Background: in a small winch gearbox this wheel takes the drive from a fast pinion and passes it to a slower one on its own axis. Heights are z above the case's underside, in mm.

- Driver: hardened steel pinion, 11 teeth, module 0.3, 20°, shift +0.35, on an axis 9.0 away; full teeth from z 30.2 to 33.1.
- Ratio 49:11.
- Sits on a coaxial 12-tooth, module 0.5 pinion, shift +0.3. That pinion's teeth are turned down to 6.4 across from a shoulder at z 30.65 up to z 33.15.
- Torque 0.29 N m at worst, 183 rpm.
- Another wheel turns below, its top at z 30.35. A fixed boss starts at z 33.25. A shaft 6.8 across stands 11.25 from the axis.
- Greased, in a case that may get damp.
- 10,000 a year.

At 0.29 N m the teeth carry about 42 N. Against the small pinion that is roughly 1,200 MPa on the flanks, far too much for brass. The wheel is 42CrMo4, turned from bar that is already toughened, so no hardening follows to distort the finished teeth. It is hobbed, then phosphated to hold its grease.

The 49 teeth have a shift of −0.35, which balances the pinion's and keeps the 9.0 mm centres. The tip diameter of 15.1 mm clears the neighbouring shaft by about 0.3 mm. The face is 2.2 mm wide and lies wholly within the pinion's full teeth, 0.3 mm above the wheel below.

The hole is broached to the shape of the pinion's teeth with 0.02 mm of interference. The teeth carry the torque, and the press fit only has to keep the wheel in place. A countersink on the lower side centres the stub until the teeth find their gaps.

The model, in build123d:

```python
"""Third wheel."""

import math
from collections import namedtuple
from build123d import *

Gear = namedtuple("Gear", "m z shift play angle", defaults=[20])
WHEEL_3 = Gear(0.3, 49, -0.35, 0.02)
PINION_3 = Gear(0.5, 12, 0.3, 0.02)
WHEEL_3_Z = (30.65, 32.85)
STUB_3 = (6.4, 5.3)
METAL_GRIP = 0.02


def polar(r, degrees, x=0.0):
    return x + r * math.cos(math.radians(degrees)), r * math.sin(math.radians(degrees))


def level(z):
    return Plane.XY.offset(z)


def tip_d(gear):
    return gear.m * (gear.z + 2 + 2 * gear.shift)


def teeth(gear, outside=None, inside=None):
    """An involute gear's outline with a tooth on +x; outside and inside are diameters that crop the teeth."""
    pitch_r, pressure = gear.m * gear.z / 2, math.radians(gear.angle)
    base_r, tip_r = pitch_r * math.cos(pressure), (outside or tip_d(gear)) / 2
    root_r = inside / 2 if inside else pitch_r - gear.m * (1.25 - gear.shift)
    at_pitch = (math.pi / 2 + 2 * gear.shift * math.tan(pressure) - gear.play / gear.m) / gear.z

    def half_tooth(r):
        roll = math.acos(min(base_r / r, 1))
        return math.degrees(at_pitch + math.tan(pressure) - pressure - math.tan(roll) + roll)

    radii = [root_r + (tip_r - root_r) * k / 4 for k in range(5)]
    step, edges = 360 / gear.z, []
    for middle in (k * step for k in range(gear.z)):
        rise = [Vector(*polar(r, middle - half_tooth(r))) for r in radii]
        fall = [Vector(*polar(r, middle + half_tooth(r))) for r in reversed(radii)]
        edges += [Edge.make_spline(rise), Edge.make_three_point_arc(rise[-1], polar(tip_r, middle), fall[0]), Edge.make_spline(fall),
                  Edge.make_three_point_arc(fall[-1], polar(root_r, middle + step / 2), polar(root_r, middle + step - half_tooth(root_r)))]
    return Face(Wire(edges))


def toothed_hole(pinion, stub, grip=METAL_GRIP):
    """The hole that grips a pinion's stub by its tips and flanks."""
    return teeth(pinion._replace(play=pinion.play + grip / 2), stub[0] - grip, stub[1])


def mouth_d(stub):
    """The countersink that centres a stub in its wheel, until the teeth find their gaps."""
    return stub[0] + 0.1


def countersink(d, z, way):
    """A 90 degree cone from a face at that height; way is 1 into the metal above it, -1 into that below."""
    with BuildPart() as p:
        with BuildSketch(Plane.XZ):
            Polygon((0, z), (d / 2, z), (0, z + way * d / 2), align=None)
        revolve(axis=Axis.Z)
    return p.part


gear = WHEEL_3
heights = WHEEL_3_Z
hole = toothed_hole(PINION_3, STUB_3)
mouth = countersink(mouth_d(STUB_3), WHEEL_3_Z[0], 1)

with BuildPart() as p:
    extrude(level(heights[0]) * teeth(gear), amount=heights[1] - heights[0])
    extrude(level(heights[0]) * hole, amount=heights[1] - heights[0], mode=Mode.SUBTRACT)
    add(mouth, mode=Mode.SUBTRACT)

result = p.part
```
